- The wall of a robot's head is one sheet strip, 1.5 mm thick, whose ends meet in the middle of the flat back. This part holds the two ends in line from inside; one goes at the bottom and one at the top.
- Datum: the seam, on the wall's inner face.
- The wall has a 2.7 mm hole 24.5 mm to each side of the seam.
- The bottom one also stands on the head's floor, which has 3.4 mm holes 12 mm to each side, 3.2 mm in from the wall. The wall's holes are 3.2 mm above the floor.
- The top one must fit in the 7 mm between two fans and the lid. Its holes in the wall are 3.2 mm below the lid.
- Corner posts leave 61 mm of length.
- Two a year.

Holes 3.2 mm from both the wall and the floor put the screws on the axis of a 6.35 mm square bar, a stock size. It also passes between fans and lid with 0.6 mm to spare.

The bar is sawn to 57 mm, which leaves 4 mm beyond each wall screw and about 2 mm to the posts. Its faces stay as drawn, since they are already flat and square.

Two M2.5 threads run through it toward the wall and two M3 threads run through it vertically. Threads in the bar save loose nuts at these screws. A 6 mm screw through the wall enters 4.5 mm.

Top and bottom bars are the same piece. The top one hangs on its two wall screws, and its M3 threads stay empty.

The model, in CadQuery:

```python
"""Seam bar. Square bar to which both ends of the wall are screwed: one on the floor, one under the lid.

Origin at the bar's centre, 3.2 mm in from the wall's inner face; x along the wall, y toward it, z up.
"""

import cadquery as cq

ROD = 6.35
SEAM_SCREW_X, SEAM_FOOT_X = 24.5, 12

result = (
    cq.Workplane("XY")
    .box(2 * SEAM_SCREW_X + 8, ROD, ROD)
    .pushPoints([(SEAM_FOOT_X, 0), (-SEAM_FOOT_X, 0)])
    .circle(3 / 2)
    .cutThruAll()
    .copyWorkplane(cq.Workplane("XZ"))
    .pushPoints([(side * SEAM_SCREW_X, 0) for side in (1, -1)])
    .circle(2.5 / 2)
    .extrude(ROD, both=True, combine="cut")
)
```
